- Closes the end of a linear table unit and anchors its belt tensioner. The same part serves both ends; only the front one has the tensioner.
- Datum: the bed's end face, the unit's middle and the floor of its belt channel, as (across, up).
- Bed: M4 threads at (±50, 2). Its channel, 38 wide, is open behind the block.
- Tensioner: two M4 screws at (±7, 11.5) pull the block toward the bed, 380 N together.
- Two buffers on posts with M4 x 6 studs at (±25, 23), on the bed's side. A loaded table hits them with up to 750 N, outward.
- Cover on top: underside at 29, 120 wide, reaching 10 past the bed; M3 screws at ±18, 4 out from the bed.
- A flat outer plate, fixed by M3 at (±45, 8.5), needs 2 of those 10 and a flush face.
- Deck underneath at −3.
- Workshop air, some glue drips. 1,600 a year.

Five pairs of screws meet in this block, and nothing may stand out of its outer face. I mill it from 6061 flat bar, 120 x 32 x 8: one set-up for the face, one for the top edge.

Eight thick leaves 2 for the outer plate under the cover, and holds the 6 mm buffer studs. The M4 heads sink 4.4, which leaves 3.6 under them. The belt's pull bends the block across the open channel: 190 N x 12 mm on a section of about 260 mm³ is under 9 N/mm².

A buffer hit is worse, since it pushes outward high up while the bed's screws sit low. The two M3 threads in the top edge therefore do more than hold the cover. Through it they tie this block's top to the far end. Threads for buffers and plate go right through, which is simplest to tap.

CAD program (CadQuery, mm):

```python
"""Y end block."""

import cadquery as cq

SLIDE_MID = 23
BED_FLOOR = 3
BED_PORT = (50, 2)
BELT_H = 11.5
JACK = 7
BUFFER_Y = 25
HOUSING_W = 120
END_T = 8
END_H = 32
FACE_SCREWS = (45, 8.5)
Y_COVER_SCREW = 18
UP = (0, 0, 1)
LEFT = (-1, 0, 0)
BOTH = (-1, 1)
PITCH = {3: 0.5, 4: 0.7, 5: 0.8, 6: 1, 8: 1.25}
CORE = {3: 2.5, 4: 3.3, 5: 4.2, 6: 5, 8: 6.8}
CLEAR = {3: 3.4, 4: 4.5, 5: 5.5, 6: 6.6, 8: 9}
SEAT = {3: 6.5, 4: 7.5, 5: 9.5, 6: 11, 8: 14}

outer_face = cq.Workplane(cq.Plane(origin=(-END_T, 0, 0), xDir=(0, -1, 0), normal=LEFT))
top_face = cq.Workplane(cq.Plane(origin=(-END_T / 2, 0, END_H - BED_FLOOR), xDir=(1, 0, 0), normal=UP))

end = (
    cq.Workplane("XY")
    .box(END_T, HOUSING_W, END_H)
    .translate((-END_T / 2, 0, END_H / 2 - BED_FLOOR))
)
end = (
    end.copyWorkplane(outer_face)
    .pushPoints([(s * y, z) for s in BOTH for y, z in (BED_PORT, (JACK, BELT_H))])
    .cboreHole(CLEAR[4], SEAT[4], 4.4)
    .pushPoints([(s * FACE_SCREWS[0], FACE_SCREWS[1]) for s in BOTH])
    .hole(3)
    .pushPoints([(s * BUFFER_Y, SLIDE_MID) for s in BOTH])
    .hole(4)
)
cover_screws = [(0, s * Y_COVER_SCREW) for s in BOTH]
end = (
    end.copyWorkplane(top_face)
    .pushPoints(cover_screws)
    .hole(3, 7)
    .pushPoints(cover_screws)
    .hole(CORE[3], 7 + 3 * PITCH[3])
)

result = end
```
